Two plates carry the wrist of a desktop robot arm; this is the one on the bearing side, away from the drive. Datum: the wrist's pitch axis, with x negative toward the hand and y up.

- Inner face 30 mm from the arm's middle plane, against a 33 mm flange with six M3 threads on a 27 mm circle, the first at 30°. The flange turns freely in its bearing.
- A shelf meets the same face. Its edge has M3 threads, 8 deep, at x = −50, −40 and −30, y = 41.
- When the wrist yaws 90°, the hand passes through the plate's plane. Keep a circle of 38 mm radius clear about x = −78, y = −2.5.
- Load: up to 75 N at the pitch axis, in any direction in the plane. The other plate takes the drive torque.
- Screw heads may not stand proud.
- One per arm, 300 arms a year.

With no drive torque to pass on, this plate needs only screws. Six countersunk holes fix it to the flange and three to the shelf, and it has no dowels.

I mill it from 5 mm aluminium, outer face first, so the countersinks and the 0.4 mm edge chamfer come in the same set-up. Round the pitch axis it is a 26 mm radius disc with a 14 mm centre hole. An arm runs from there up and forward to the shelf.

The underside of that arm is hollowed to let the hand through, and stays about 5 mm outside the circle at its nearest point. This leaves 16.5 mm of depth at the shelf screws. Even if all of 75 N on a 57 mm lever, 4.3 N m, acted there, the stress would stay under 30 MPa, so strength is ample.

The part in build123d (millimetres):

```python
"""Wrist plate far."""

import math
from build123d import *

WRIST_LENGTH = 78
M3_CLEAR = 3.4
M3_SINK = 6.7
EDGE = 0.4  # lead-in and edge chamfer
SMALL_LENGTH = 46
OUTPUT_PCD = 27
OUTPUT_PROUD = 1
CENTRE_HOLE = 14
FRONT_SPACER = 4.5
REAR_SPACER = 3
OUTER_GAP = OUTPUT_PROUD + FRONT_SPACER  # inner face of a link plate to that of the plate outside it
FORE_INNER = (SMALL_LENGTH + REAR_SPACER) / 2
WRIST_INNER = FORE_INNER + OUTER_GAP
CHEEK = 5  # thickness of the elbow and wrist plates
WRIST_R, WRIST_CLOCK = 26, 30
WRIST_CORNERS = [(-11, 49, 4), (-69, 51.5, 1.5), (-59.5, 38, 1.5), (-43.5, 33, -3.5), (-24, 7, -3.5), (-32.5, 2, 1.5)]
SHELF_SCREWS = (28, 38, 48)
SHELF_SCREW_HEIGHT = 41


def polar(diameter, count, start=0):
    """Points evenly spaced on a circle."""
    angles = [math.radians(start + 360 * k / count) for k in range(count)]
    return [(diameter / 2 * math.cos(a), diameter / 2 * math.sin(a)) for a in angles]


def belt(wheels):
    """The face inside a belt laid anticlockwise round circles (x, y, radius); a negative radius is a hollow."""
    runs = []
    for (ax, ay, ar), (bx, by, br) in zip(wheels, wheels[1:] + wheels[:1]):
        heading = math.atan2(by - ay, bx - ax) + math.asin((ar - br) / math.hypot(bx - ax, by - ay))
        side = Vector(math.sin(heading), -math.cos(heading))
        runs.append((Vector(ax, ay) + side * ar, Vector(bx, by) + side * br))
    with BuildSketch() as face:
        with BuildLine():
            for (start, end), (following, _) in zip(runs, runs[1:] + runs[:1]):
                Line(start, end)
                if (following - end).length > 1e-6:
                    TangentArc(end, following, tangent=end - start)
        make_face()
    return face.sketch


def prism(face, start, end, plane=Plane.XY, mode=Mode.ADD):
    """Extrudes a face between two heights above a plane."""
    extrude(plane.offset(start) * face, amount=end - start, dir=plane.z_dir, mode=mode)


def disc(diameter, start, end, at=((0, 0),), plane=Plane.XY, mode=Mode.ADD):
    with Locations(*[plane.offset((start + end) / 2) * Pos(*point) for point in at]):
        Cylinder(diameter / 2, abs(end - start), mode=mode)


def bore(diameter, start, end, at=((0, 0),), plane=Plane.XY):
    disc(diameter, start, end, at, plane, Mode.SUBTRACT)


def sunk(face, depth, at, head=M3_SINK, plane=Plane.XY, below=False):
    """Countersunk clearance holes, from above or from below the given height."""
    turn = Rot(180, 0, 0) if below else Rot(0, 0, 0)
    with Locations(*[plane.offset(face) * Pos(*point) * turn for point in at]):
        CounterSinkHole(M3_CLEAR / 2, head / 2, depth, counter_sink_angle=90)


WRIST_HOLES = polar(OUTPUT_PCD, 6, WRIST_CLOCK)
SHELF_HOLES = [(x - WRIST_LENGTH, SHELF_SCREW_HEIGHT) for x in SHELF_SCREWS]


def wrist_outline():
    return belt([(0, 0, WRIST_R), *WRIST_CORNERS])


def wrist_plate_body():
    outer = WRIST_INNER + CHEEK
    with BuildPart() as plate:
        prism(wrist_outline(), WRIST_INNER, outer)
        chamfer(plate.edges().group_by(Axis.Z)[-1], EDGE)
        bore(CENTRE_HOLE, WRIST_INNER, outer)
        sunk(outer, CHEEK, WRIST_HOLES + SHELF_HOLES)
    return plate.part


part = wrist_plate_body()

with BuildPart() as twin:
    add(part.mirror(Plane.XY))

result = twin.part
```
